Close the electrical box on a robot's shoulder; 300 a year, oil mist outside. Datum: the lowest rear M6 thread of the box, x to the robot's front, z up.

The box's rim is 246 by 342, from x −11 and z −16, round an opening of 202 by 288. Its six M6 threads lie at x 0 and 224, z 0, 156 and 310. Flange sealant between rim and cover keeps the mist out.

Your part carries:
- a motor socket at (132, 91), body 79 by 34, long side upright, screws 103 apart
- grommets for 24 mm holes at (35, 64) and (35, 102)
- an M20 rescue socket at (67, 203)
- six push buttons, 13 mm, 20 apart, centred at (112, 273), pressed with up to 50 N
- a guard over them, M4 screws 88 each side of that centre
- a circuit board on 4.2 mm standoffs at x 44, 112, 180, z 238 and 284
- an M6 earth screw at (67, 41).

Everything here is a flat pattern of holes, so one laser-cut sheet does it with no further forming.

I choose 2 mm S235, painted. Pressed with 50 N in the middle of the 202 opening, it gives by about 0.015 × 50 × 202² / 154,000 = 0.2 mm, so the buttons still feel firm. Steel also takes the earth screw, but paint would insulate its cable lug, and a loose core at the motor socket could then make the cover live. So the inside is masked round that hole before painting, 16 across for a lug of 12. Contact grease keeps the bare steel from rusting.

The sheet measures 242 by 338 with corners of 12, which keeps it 2 inside the rim all round. The socket's window is 83 by 36 and leaves its flange something to bear on. The other holes follow their parts: 24 for the grommets, 20.5 for the rescue socket, 13 for the buttons, 4.2 for the pressed standoffs, and clearance for M4 and M6 screws.

The rims are deburred, since the cover is taken off by hand.

The part in OpenSCAD (millimetres):

```openscad
// Box cover.
//
// x is the brief's x + 93, and y is the brief's z + 484. The outer face lies on z = 0, and z points into the box.

$fn = 96;
eps = 0.01;

CLEAR_4 = 4.5;
CLEAR_6 = 6.6;

function grid(us, vs) = [for (u = us, v = vs) [u, v]];
function shifted(points, by) = [for (p = points) p + by];

MOTOR_SOCKET_PITCH = 103;
BOX_COVER = [84, 326, 470, 808];
COVER_SHEET = 2;
BOX_SCREWS = grid([93, 317], [484, 640, 794]);
BRAKE_BOARD_AT = [205, 745];
BUTTONS = [for (k = [0:5]) [-50 + 20 * k, 12]];
BRAKE_BOARD_HOLES = grid([-68, 0, 68], [-23, 23]);
BUTTON_GUARD_SCREWS = grid([-88, 88], [0]);
BUTTON_ROW = [BRAKE_BOARD_AT[0], BRAKE_BOARD_AT[1] + BUTTONS[0][1]];
COVER_EARTH = [160, 525];  // masked on the inside before painting, 16 across, for the cable lug
BOX_SOCKET_AT = [225, 575];
BOX_GLANDS = grid([128], [586, 548]);
RESCUE_SOCKET_AT = [160, 687];

module oblong(u0, u1, v0, v1, r) {
    translate([u0, v0])
        offset(r) offset(delta = -r)
            square([u1 - u0, v1 - v0]);
}

module pierce(points, d, thickness) {
    for (at = points)
        translate([at[0], at[1], -eps])
            cylinder(d = d, h = thickness + 2 * eps);
}

function socket_window(pitch) = [pitch - 20, 36];

BOX_SOCKET_SCREWS = shifted([[0, -MOTOR_SOCKET_PITCH / 2], [0, MOTOR_SOCKET_PITCH / 2]], BOX_SOCKET_AT);
STANDOFF_HOLES = shifted(BRAKE_BOARD_HOLES, BRAKE_BOARD_AT);

module cover() {
    window = socket_window(MOTOR_SOCKET_PITCH);

    difference() {
        linear_extrude(COVER_SHEET)
            oblong(BOX_COVER[0], BOX_COVER[1], BOX_COVER[2], BOX_COVER[3], 12);

        translate([BOX_SOCKET_AT[0], BOX_SOCKET_AT[1], -eps])
            rotate(90)
                linear_extrude(COVER_SHEET + 2 * eps)
                    oblong(-window[0] / 2, window[0] / 2, -window[1] / 2, window[1] / 2, 3);

        pierce(BOX_SCREWS, CLEAR_6, COVER_SHEET);
        pierce(BOX_SOCKET_SCREWS, CLEAR_4, COVER_SHEET);
        pierce(STANDOFF_HOLES, 4.2, COVER_SHEET);
        pierce(shifted(BUTTONS, BRAKE_BOARD_AT), 13, COVER_SHEET);
        pierce(BOX_GLANDS, 24, COVER_SHEET);
        pierce([RESCUE_SOCKET_AT], 20.5, COVER_SHEET);
        pierce([COVER_EARTH], CLEAR_6, COVER_SHEET);
        pierce(shifted(BUTTON_GUARD_SCREWS, BUTTON_ROW), CLEAR_4, COVER_SHEET);
    }
}

cover();
```
